Under a sheet steel drawer of a tool box, a link is needed between the drawer's flat underside and the moving member of a ball slide, four per box and 6,000 a year. With the middle of the slide's fixed outer face as datum, the member's face is 10 mm inboard, 16 mm high and 380 mm long, with holes for 4.8 mm rivets 165 mm ahead and behind, and the drawer's underside is 15.5 mm up. The link carries half a loaded drawer, 137 N (half of 200 N of contents and 74 N of drawer), and on opening it passes a notch that reaches 31 mm inboard and 11 mm below the datum.

An upright face for the slide and a level one for the drawer make an angle. I cut it by laser from 1.52 mm DC01, fold it once and spot weld it under the drawer in a jig, before coating.

The upright leg is 23.5 mm high: 15.5 mm up to the drawer and 8 mm down, level with the member's lower edge. The foot is 18 mm wide, room for a spot welding electrode, and points inboard. It ends 28 mm from the datum, so the angle passes the notch with 3 mm at its side and 3 mm below.

The angle is as long as the slide, 380 mm, which spreads the load. With the force at mid foot, 137 x 9 = 1,230 N·mm bends 380 mm of sheet at about 8 MPa. Two 5.1 mm holes take the rivets.

The part in FreeCAD (millimetres):

```python
"""Slide hanger. An angle, spot welded under the pan in a jig, for the slide's moving member."""

import math

import FreeCAD as App
import Part
from FreeCAD import Vector

T, BEND_R = 1.52, 1.5  # 16 gauge, and its inside radius
RIVET_HOLE = 5.1
SLIDE_L = 380
SLIDE_W = 10
SLIDE_PITCH = 330
MEMBER_H = 16
SLIDE_Z = -15.5
HANGER_FOOT = 18
SIDES = (-1, 1)
SLIDE_RIVETS = [(s * SLIDE_PITCH / 2, 0) for s in SIDES]

Y0 = -SLIDE_L / 2
BEND_X = -SLIDE_W - T - BEND_R
BEND_Z = -SLIDE_Z - T - BEND_R


def bend(r):
    """Quarter arc about the bend's centre, from the web to the foot."""
    c = Vector(BEND_X, Y0, BEND_Z)
    d = r * math.sqrt(0.5)
    return Part.Arc(c + Vector(r, 0, 0), c + Vector(d, 0, d), c + Vector(0, 0, r)).toShape()


foot = Part.makePolygon([
    Vector(BEND_X, Y0, -SLIDE_Z),
    Vector(-SLIDE_W - HANGER_FOOT, Y0, -SLIDE_Z),
    Vector(-SLIDE_W - HANGER_FOOT, Y0, -SLIDE_Z - T),
    Vector(BEND_X, Y0, -SLIDE_Z - T),
])
web = Part.makePolygon([
    Vector(-SLIDE_W - T, Y0, BEND_Z),
    Vector(-SLIDE_W - T, Y0, -MEMBER_H / 2),
    Vector(-SLIDE_W, Y0, -MEMBER_H / 2),
    Vector(-SLIDE_W, Y0, BEND_Z),
])
profile = Part.Wire(foot.Edges + [bend(BEND_R)] + web.Edges + [bend(BEND_R + T)])
hanger = Part.Face(profile).extrude(Vector(0, SLIDE_L, 0))

rivet_holes = [
    Part.makeCylinder(RIVET_HOLE / 2, 2 * SLIDE_W, Vector(-2 * SLIDE_W, y, z), Vector(1, 0, 0))
    for y, z in SLIDE_RIVETS
]

result = hanger.cut(rivet_holes)
Part.show(result)
```
